- Lower housing of a small desktop robot that pupils build into brick models. Datum: centre of the base on the desk, y to the rear.
- Beams with 4.85 mm holes push onto each wall in pairs, 8 mm apart and centred, 17.5 mm up. Low at front and back, 4.8 mm pins hold beams 7.4 mm high at x = ±4 and ±12; these must not touch the desk.
- The lid rests on the rim at z = 27.5, 45.65 x 55.25 mm outside. Its locating ribs span 41.85 x 51.45 mm inside.
- Four M2 lid screws at (±17.4, ±20.5); the lid's bosses end at z = 19.5.
- A circuit board lies at z = 20.4, on 1.7 mm tapping screws at (±17.4, -11.4) and (±17.4, 13.8).
- A flat cell, 25 x 42 x 7 mm, lies below it, its front end at y = -17.3.
- Indoor use, repeated plugging of bricks, lid reopened for service.
- 3,000 a year.

The bricks shape this part. It is moulded in ABS and parted at z = 17.5, through the middle of the pegs. The pegs and their upright 1.4 mm slits then draw with the two mould halves, and only the pin holes need slides.

Each peg's halves lean out to 5.0 mm, so that a 4.85 mm hole squeezes them. The lower beams sit under an overhang on a plinth 7.6 mm high. Holes at 3.8 mm leave a beam 0.1 mm off the desk and 0.1 mm below the overhang. Each hole is 4.85 mm across in a sleeve 6.3 mm deep, behind which the pin's lip springs out.

The walls are 1.8 mm thick at the rim, which leaves the lid's ribs 0.1 mm a side, and have 1 degree of draft outside. Bosses of 5.4 mm take brass inserts, because the lid is reopened. All bosses are tied to the side walls by 1.1 mm ribs. Low ribs hold the cell's place on three sides with 0.6 mm of room.

The model, in CadQuery:

```python
"""Tub."""

import math

import cadquery as cq

DRAFT = 1
RIB_DRAFT = 0.5
ROOT_R = 0.45  # where an inner wall meets its floor
LEAD_IN = 0.3
BRICK = 8
PEG_D, PEG_LENGTH, PEG_SLIT, PEG_Z = 4.8, 3.3, 1.4, 17.5
PEG_SPLAY = 2  # a peg's halves lean apart, to 5.0 across, and a hole squeezes them
PEGS = (-BRICK / 2, BRICK / 2)
PIN_HOLE_D, PIN_HOLE_Z, PIN_HOLE_WALL = 4.85, 3.8, 0.95
PIN_HOLE_DEPTH = 6.3  # the land and its draft: a pin's collar stops on the face, and its lip springs out behind the sleeve
PIN_HOLES = [(k - 1.5) * BRICK for k in range(4)]
BASE_W, BASE_D, BASE_R, BASE_WALL = 46.2, 55.8, 6.2, 1.8  # at the parting, level with the pegs
PLINTH_W, PLINTH_D, PLINTH_R, PLINTH_WALL = 43.8, 47, 5.8, 1.6
PLINTH_H = 2 * PIN_HOLE_Z
FLOOR_Z = PLINTH_H + 1.8
SEAM_Z, PARTING_STEP = 27.5, 0.1
SEAM_IN = PARTING_STEP + (SEAM_Z - PEG_Z) * math.tan(math.radians(DRAFT))
LID_SCREW_X, LID_SCREW_Y = 17.4, 20.5
LID_SCREWS = [(sx * LID_SCREW_X, sy * LID_SCREW_Y) for sy in (-1, 1) for sx in (-1, 1)]
LID_BOSS_D, LID_BOSS_Z = 5.4, 19.5  # the bosses of tub and lid meet at this height
RIB = 1.1
INSERT_D = 3.5
INSERT_LENGTH = 3
INSERT_BAND = 0.4
INSERT_HOLE = 3.2  # the knurl melts 0.15 deep into its wall
TAPPING_PILOT = 1.35
TAPPING_BOSS_D = 3.8
SHORT_SCREW_LENGTH = 7
BASE_BOARD_Z = 20.4
BOARD_SCREWS = [(sx * LID_SCREW_X, y) for y in (-11.4, 13.8) for sx in (-1, 1)]
BOSS_CORE_Z = BASE_BOARD_Z - SHORT_SCREW_LENGTH - 0.7
CELL_W = 25
CELL_LENGTH = 42
CELL_FRONT = -17.3


def rounded(w, d, r):
    return cq.Sketch().rect(w, d).vertices().fillet(r).reset()


def drafted(w, d, r, z, end_z, draft):
    """A rounded block, w by d at z, that narrows towards end_z."""
    inset = abs(end_z - z) * math.tan(math.radians(draft))
    end = rounded(w - 2 * inset, d - 2 * inset, r - inset)
    return (
        cq.Workplane("XY", origin=(0, 0, z))
        .placeSketch(rounded(w, d, r), end.moved(cq.Location(cq.Vector(0, 0, end_z - z))))
        .loft(ruled=True)
    )


def base_block(inset, z, end_z, draft):
    return drafted(BASE_W - 2 * inset, BASE_D - 2 * inset, BASE_R - inset, z, end_z, draft)


def cones(places, z, r, top_r, height):
    """A cone at each place, standing at z."""
    cone = cq.Solid.makeCone(r, top_r, height)
    return (
        cq.Workplane("XY", origin=(0, 0, z))
        .pushPoints(places)
        .eachpoint(lambda loc: cone.moved(loc), True)
    )


def split_peg():
    """Stands on a wall at z = 0."""
    half = cq.Workplane("XY").box(PEG_D, 2 * PEG_D, 4 * PEG_D, centered=(False, True, True))
    return (
        cq.Workplane("XY", origin=(0, 0, -BASE_WALL / 2))
        .circle(PEG_D / 2)
        .extrude(PEG_LENGTH + BASE_WALL / 2)
        .faces(">Z")
        .edges()
        .chamfer(0.2)
        .intersect(half.translate((PEG_SLIT / 2, 0, 0)))
        .rotate((0, 0, 0), (0, 1, 0), PEG_SPLAY)
        .mirror("YZ", union=True)
    )


# Walls, drafted both ways from a small step at the pegs' level
cavity = base_block(BASE_WALL + SEAM_IN, SEAM_Z, FLOOR_Z, RIB_DRAFT).faces("<Z").edges().fillet(ROOT_R)
tub = (
    base_block(0, PEG_Z, PLINTH_H, DRAFT)
    .union(base_block(PARTING_STEP, PEG_Z, SEAM_Z, DRAFT))
    .cut(cavity)
)

# Plinth: a skirt, open underneath
tub = tub.union(drafted(PLINTH_W, PLINTH_D, PLINTH_R, PLINTH_H, 0, DRAFT)).cut(
    drafted(
        PLINTH_W - 2 * PLINTH_WALL, PLINTH_D - 2 * PLINTH_WALL, PLINTH_R - PLINTH_WALL, 0, PLINTH_H, DRAFT
    )
)

# Four pin holes in the front, each in a sleeve; the same at the back
sleeve_r = PIN_HOLE_D / 2 + PIN_HOLE_WALL
sleeves = (
    cq.Sketch()
    .push([(x, PIN_HOLE_Z) for x in PIN_HOLES])
    .circle(sleeve_r - 0.05)
    .reset()
    .push([(x, (PIN_HOLE_Z + PLINTH_H) / 2) for x in PIN_HOLES])
    .trapezoid(2 * sleeve_r + 0.1, PLINTH_H - PIN_HOLE_Z, 90 - DRAFT, angle=180)
    .reset()
)
for side in (1, -1):
    end = -side * (PLINTH_D / 2 - PIN_HOLE_DEPTH)
    tub = tub.union(
        cq.Workplane("XZ", origin=(0, end, 0))
        .placeSketch(sleeves)
        .extrude(side * (PIN_HOLE_DEPTH - PLINTH_WALL / 2))
    )
    tub = tub.cut(  # draft on the sleeves' ends
        cq.Workplane("YZ")
        .polyline([(end, PLINTH_H), (end, 0), (end - side * 0.15, 0)])
        .close()
        .extrude(2 * BRICK, both=True)
    )
    tub = tub.cut(
        cq.Workplane("XZ", origin=(0, end, 0))
        .pushPoints([(x, PIN_HOLE_Z) for x in PIN_HOLES])
        .circle(PIN_HOLE_D / 2)
        .extrude(side * PIN_HOLE_DEPTH)
    )

peg = split_peg().rotate((0, 0, 0), (1, 0, 0), 90)
for turn, reach in ((0, BASE_D / 2), (90, BASE_W / 2), (180, BASE_D / 2), (270, BASE_W / 2)):
    for x in PEGS:
        tub = tub.union(peg.translate((x, -reach, PEG_Z)).rotate((0, 0, 0), (0, 0, 1), turn))

# Bosses for the lid's inserts and the board's screws, tied to the side walls
wall_x = BASE_W / 2 - BASE_WALL / 2
slope = math.tan(math.radians(RIB_DRAFT))
for places, top, boss_d in ((LID_SCREWS, LID_BOSS_Z, LID_BOSS_D), (BOARD_SCREWS, BASE_BOARD_Z, TAPPING_BOSS_D)):
    boss_h = top - FLOOR_Z
    tub = tub.union(cones(places, FLOOR_Z, boss_d / 2 + boss_h * slope, boss_d / 2, boss_h))
    rib_h = boss_h - 0.3
    foot = RIB / 2 + rib_h * slope
    for x, y in places:
        tub = tub.union(
            cq.Workplane("YZ", origin=(x, y, FLOOR_Z))
            .polyline([(-foot, 0), (foot, 0), (RIB / 2, rib_h), (-RIB / 2, rib_h)])
            .close()
            .extrude(math.copysign(wall_x, x) - x)
        )

# A heat-set insert as it lies in its hole: the first band in a counterbore, the rest at the root of its knurl
tub = (
    tub.copyWorkplane(cq.Workplane("XY", origin=(0, 0, LID_BOSS_Z)))
    .pushPoints(LID_SCREWS)
    .cboreHole(INSERT_HOLE, INSERT_D, INSERT_BAND, INSERT_LENGTH)
)
tub = tub.cut(cones(LID_SCREWS, FLOOR_Z, 1.25, 1.4, LID_BOSS_Z - FLOOR_Z))

pilot_depth = SHORT_SCREW_LENGTH - 0.5
pilot_r = TAPPING_PILOT / 2
tub = (
    tub.cut(cones(BOARD_SCREWS, BASE_BOARD_Z - pilot_depth, pilot_r - 0.03, pilot_r + 0.03, pilot_depth))
    .cut(cones(BOARD_SCREWS, BASE_BOARD_Z - LEAD_IN, pilot_r, pilot_r + LEAD_IN, LEAD_IN))
    .cut(cones(BOARD_SCREWS, PLINTH_H, 1.05, 0.9, BOSS_CORE_Z - PLINTH_H))  # cored from below
)

# The cell's bay
cell_y = CELL_FRONT + CELL_LENGTH / 2
tub = tub.union(
    cq.Workplane("XY", origin=(0, 0, FLOOR_Z))
    .pushPoints([(s * (CELL_W + RIB + 1.2) / 2, cell_y) for s in (-1, 1)])
    .slot2D(14, RIB, 90)
    .extrude(2.5)
)
tub = tub.union(
    cq.Workplane("XY", origin=(0, CELL_FRONT - 0.6 - RIB / 2, FLOOR_Z)).slot2D(10, RIB).extrude(2.5)
)

result = tub
```
